A van's particulate filter hangs from two pins, and this bracket joins them to its inlet pipe. Heights are from the pipe's axis, lengths from the bracket's middle plane.

- Pipe: 60 mm outside. The bracket must go on from above.
- In the middle plane, two sensor bosses point down at 38 degrees to either side, reaching 44 mm from the axis. Their nuts need spanner room.
- The pins, 18 mm across, run along the pipe, 96.6 mm to each side and 118 mm below.
- A separate plate ties the two sides at the rear, from 38.5 to 78.5 mm below.
- Each pin pushes up with 245 N, as far as 86 mm ahead. Separately, the plate passes on 200 N down, 37 mm ahead.
- Room: 125 mm to each side, 40 mm along the pipe.
- The pipe is hot; salt and stones strike from below.
- 3,000 a year.

Because the pins are loaded well ahead, each leg is bent fore and aft by 245 N x 86 mm = 21 N m. A flat plate is weak that way. I press a channel from 2.5 mm DC01, a soft drawing steel: a 32 mm band arched over the pipe, with both edges turned inward as flanges.

The legs lean out at 28 degrees, leaving the space under the pipe open for the sensor nuts. The flanges are about 8 mm deep beside the pipe and 23 mm lower down. That narrow part relies on the tie plate to stop the legs from spreading.

Saddles of 30.2 mm radius meet the pipe at each side for welding and stop just above its widest point, so the yoke drops on. On top the flanges clear the pipe by up to 4 mm. Each foot has half-round seats, 18.4 mm wide, that take a pin from below. The crown has an 8 mm hole.

An open channel twists easily, so the yoke needs a test under both loads.

The model, in CadQuery:

```python
"""Yoke. A channel, open inward, arched over the pipe."""

from math import cos, radians, sin, tan
import cadquery as cq

PIPE_D = 60                                     # the inlet pipe's outside
SLIP = 0.4                                      # play across the fits that are pushed together and welded
YOKE_T, YOKE_BEND_R = 2.5, 2.5
YOKE_W = 32
LEG_ANGLE = 28
CROWN_R, CROWN_TOP, CROWN_HOLE = 40, 44, 8
GAP_TOP, GAP_ANGLE, SADDLE_ANGLE = 34, 28, 86   # the flanges clear the pipe on top, and are welded to it at each side
THROAT_X, KNEE_X, KNEE_DROP, TOE_X = 38, 62, 77, 85     # the flanges' inner edge
PIN_D = 18
PIN_DROP = 118
PIN_GAP = 0.5


def leg_x(inset, drop):
    """Half the width, at this drop, between lines that run so far inside the legs' outer faces."""
    return (CROWN_R - inset) / cos(radians(LEG_ANGLE)) + (drop + CROWN_TOP - CROWN_R) * tan(radians(LEG_ANGLE))


PIN_X = leg_x(YOKE_T + PIN_GAP + PIN_D / 2, PIN_DROP)


def arch(inset=0, drop=PIN_DROP):
    """The solid inside the yoke's outer faces, or inside faces inset from them, about the pipe's axis."""
    foot = leg_x(inset, drop)
    return (
        cq.Workplane("XZ")
        .polyline([(-foot, -drop), (foot, -drop), (0, foot / tan(radians(LEG_ANGLE)) - drop)])
        .close()
        .extrude(YOKE_W / 2 - inset, both=True)
        .edges(">Z")
        .fillet(CROWN_R - inset)
        .faces("<Y or >Y")
        .edges("not <Z")
        .fillet(YOKE_BEND_R + YOKE_T - inset)
    )


def throat():
    """What is cut through both of the yoke's flanges: the pipe's saddle, the gap over it, the inner edges and the pins' seats."""
    saddle_r = (PIPE_D + SLIP) / 2

    def on_saddle(angle):
        """The saddle's point at this angle from the top."""
        return saddle_r * sin(radians(angle)), saddle_r * cos(radians(angle))

    middle = (GAP_ANGLE + SADDLE_ANGLE) / 2
    return (
        cq.Workplane("XZ")
        .moveTo(*on_saddle(-GAP_ANGLE))
        .threePointArc((0, GAP_TOP), on_saddle(GAP_ANGLE))
        .threePointArc(on_saddle(middle), on_saddle(SADDLE_ANGLE))
        .lineTo(THROAT_X, 0)
        .lineTo(KNEE_X, -KNEE_DROP)
        .lineTo(TOE_X, -PIN_DROP)
        .lineTo(-TOE_X, -PIN_DROP)
        .lineTo(-KNEE_X, -KNEE_DROP)
        .lineTo(-THROAT_X, 0)
        .lineTo(*on_saddle(-SADDLE_ANGLE))
        .threePointArc(on_saddle(-middle), on_saddle(-GAP_ANGLE))
        .close()
        .pushPoints([(PIN_X, -PIN_DROP), (-PIN_X, -PIN_DROP)])
        .circle((PIN_D + SLIP) / 2)
        .extrude(YOKE_W, both=True)
    )


crown_hole = cq.Workplane("XY", origin=(0, 0, CROWN_TOP)).circle(CROWN_HOLE / 2).extrude(-2 * YOKE_T)

result = arch().cut(arch(YOKE_T)).cut(throat()).cut(crown_hole)
```
